- Carries a drone's two batteries above and its payload below. Datum: the aircraft's centre, nose toward −y.
- Nine M3 posts hold it up: x ±132 at y −88, 30.5, 149; and (0, −68), (0, 8), (0, 125).
- Packs: 117 x 220, 2.9 kg each, centred at (±63, 20), on rails 22 wide with M3 at y −60 and 100. They warm up in use.
- Payload shoe: M4 at (±25, −56), (±25, −6).
- Wall tabs, 20 x 1.5: y −91 at x 0, ±85; x ±122.75 at y −52, 28, 108.
- Door: M3 thumb screws from below at (±70, 144).
- Also: a 14 mm grommet at (0, 26), an antenna with a 6.35 mm thread at (−132, 82), and a driver's way to screws above (0, 77) and (0, 103).
- Hard landing: 1.05 kN from the payload, 340 N from each pack.

A flat plate does all of this: 278 x 251 mm of 2 mm 6061-T6, laser-cut and anodised.

The payload is the heaviest load. Its shoe's screws lie within 29 mm of the posts at y −68 and 8, so most of the 1.05 kN goes up those two posts and not across the sheet.

The packs load the sheet between the centre and the side posts. Six windows, 26 x 56 mm, let air reach them from below. They lie outboard of the rails, and the strips between them carry about 125 MPa in a hard landing, reckoned as a simple beam. That is about half of what 6061-T6 holds.

The slots for the wall tabs have 0.6 mm of play in length and 0.4 mm in width.

The door's nuts are pressed into the sheet, so a thumb screw is all that the user handles. Two 6.5 mm holes pass the screwdriver, and a third takes the antenna.

The model, in CadQuery:

```python
"""Bay floor."""

import cadquery as cq


def corners(w, l):
    return [(x * w / 2, y * l / 2) for x in (1, -1) for y in (1, -1)]


PLATE_T = 2
CLEAR = {2: 2.4, 2.5: 2.9, 3: 3.4, 4: 4.5, 5: 5.5}
CLINCH_HOLE = 4.2
MAIN_SWITCH = ((72, 36, 22), (0, 90))
UNIT_SCREW_INSET = 5
GIMBAL_GROMMET = 14
BAY_W, BAY_FRONT, BAY_BACK, PANEL_T = 278, -95, 156, 1.5
SHOE_POSTS = [(0, -68), (0, 8)]  # before and behind the shoe
BAY_POSTS = [(x, y) for x in (132, -132) for y in (-88, 30.5, 149)] + [(0, 125)] + SHOE_POSTS
FRONT_PANEL, SIDE_PANEL, TAB_L = (254, -91, (-85, 0, 85)), (236, 122.75, (-80, 0, 80)), 20  # length, place, tabs
SLOT_PLAY = (0.6, 0.4)
SIDE_PANEL_Y = 28
DOOR_SCREWS = [(-70, 144), (70, 144)]
BATTERY = (117, 220, 49.2)
BATTERY_X = 63
BATTERY_FRONT = -90
RAIL_SCREW = 80
BATTERY_Y = BATTERY_FRONT + BATTERY[1] / 2
WHIP_AT = (-132, 82)
GIMBAL_Y = -31
SHOE_SCREWS = corners(50, 50)
GIMBAL_DROP = (0, 26)


def switch_screws():
    """Places of the main switch's screws; they lie between the batteries."""
    (_, width, _), (x, y) = MAIN_SWITCH
    along = width / 2 - UNIT_SCREW_INSET
    return [(x, y + along), (x, y - along)]


SLOT_L, SLOT_W = TAB_L + SLOT_PLAY[0], PANEL_T + SLOT_PLAY[1]

BATTERIES = [(BATTERY_X, BATTERY_Y), (-BATTERY_X, BATTERY_Y)]
RAIL_SCREWS = [(x, y + along) for x, y in BATTERIES for along in (RAIL_SCREW, -RAIL_SCREW)]

# cooling windows
windows = (
    cq.Workplane("XY")
    .pushPoints([(side * 102, y) for side in (1, -1) for y in (-45, 30, 105)])
    .rect(26, 56)
    .extrude(PLATE_T)
    .edges("|Z")
    .fillet(8)
)

# Floor, with the slots for the panels' tabs.
result = (
    cq.Workplane("XY", origin=(0, (BAY_FRONT + BAY_BACK) / 2, 0))
    .box(BAY_W, BAY_BACK - BAY_FRONT, PLATE_T, centered=(True, True, False))
    .edges("|Z")
    .fillet(6)
    .cut(windows)
    .faces(">Z")
    .workplane(origin=(0, 0, 0))
    .pushPoints([(x, FRONT_PANEL[1]) for x in FRONT_PANEL[2]])
    .rect(SLOT_L, SLOT_W)
    .cutThruAll()
    .pushPoints([(side * SIDE_PANEL[1], SIDE_PANEL_Y + y) for y in SIDE_PANEL[2] for side in (1, -1)])
    .rect(SLOT_W, SLOT_L)
    .cutThruAll()
)

shoe, driver = [(x, y + GIMBAL_Y) for x, y in SHOE_SCREWS], switch_screws()
screws = [(CLEAR[3], BAY_POSTS + RAIL_SCREWS), (CLEAR[4], shoe), (CLINCH_HOLE, DOOR_SCREWS)]

for d, places in [*screws, (GIMBAL_GROMMET, [GIMBAL_DROP]), (6.5, [WHIP_AT, *driver])]:
    result = result.pushPoints(places).hole(d)
```
